- What it does: closes the front of a laboratory cabinet and is opened by hand for service. It is the face that users see, edges included.
- Opening: 580 mm wide and 1,130 mm high, between square tubes. Two strips, 6 mm behind the tubes' front faces, back it at top and bottom. The front must finish flush with the tubes.
- Datum: the opening's middle, seen from the front.
- Hinges: three, lying on the front face, with their pins 289 mm to the right, at heights 0 and ±500 mm. Each has two M5 countersunk screws, 18 mm to the left of the pin and 18 mm above and below the hinge's middle. Tapped plates take them behind.
- Handle: a bow with M6 inserts at 132 mm centres.
- Two magnetic catches at the left edge pull 15 N each, on steel strike plates that are glued on behind.
- Twenty a year.

The door is a light cover that must look good and lie flush. The recess is 6 mm deep, so a flat 6 mm sheet fills it without folds or a frame. I laser-cut it from black cast acrylic, since the beam leaves a glossy edge that needs no polishing. It also leaves stress in the edges and holes, which alcohol or glue can turn into cracks, so the cut sheet must be annealed at about 80 °C, lying flat, and cooled slowly before the strike plates are glued on.

It measures 576 x 1,126 mm, which leaves a gap of 2 mm all round; its corners have a radius of 3 mm. The weight is 0.576 x 1.126 x 0.006 m³ x 1,190 kg/m³ = 4.6 kg. Hung from hinges 1,000 mm apart, it pulls sideways on the outer ones with only about 13 N.

Six 5.5 mm holes for the hinges lie 17 mm from the right edge. Two of 6.6 mm for the handle are 245 mm left of the middle, close to the catches, so the hand needs little more than their 30 N. All holes have clearance, and the threads are in the neighbours.

CAD program (OpenSCAD, mm):

```openscad
// Door.

$fn = 96;
eps = 0.01;

CLEAR_5 = 5.5;
CLEAR_6 = 6.6;
FOOTPRINT = 660;
FRAME_LOW = 120;
FRAME_TOP = 1330;
TUBE = 40;
INNER = FOOTPRINT / 2 - TUBE;
OPENING = [FRAME_LOW + TUBE, FRAME_TOP - TUBE];
PANEL_GAP = 2;
DOOR_T = 6;
DOOR_W = 2 * (INNER - PANEL_GAP);
DOOR_H = OPENING[1] - OPENING[0] - 2 * PANEL_GAP;
DOOR_R = 3;
HINGE_HOLE = 18;
HINGE_PITCH = 500;
HINGE_X = INNER - PANEL_GAP / 2;
HANDLE_X = -245;
HANDLE_SPAN = 132;

// A plate centred on the origin; r rounds its upright edges.
module block(w, h, t, r) {
    linear_extrude(t)
        offset(r)
            square([w - 2 * r, h - 2 * r], center = true);
}

module bore(d, depth) {
    translate([0, 0, -eps])
        cylinder(d = d, h = depth + 2 * eps);
}

module door() {
    difference() {
        block(DOOR_W, DOOR_H, DOOR_T, DOOR_R);

        // Hinge leaf screws
        for (y = [-HINGE_PITCH, 0, HINGE_PITCH], dy = [-HINGE_HOLE, HINGE_HOLE])
            translate([HINGE_X - HINGE_HOLE, y + dy, 0])
                bore(CLEAR_5, DOOR_T);

        // Handle screws
        for (y = [-HANDLE_SPAN / 2, HANDLE_SPAN / 2])
            translate([HANDLE_X, y, 0])
                bore(CLEAR_6, DOOR_T);
    }
}

door();
```
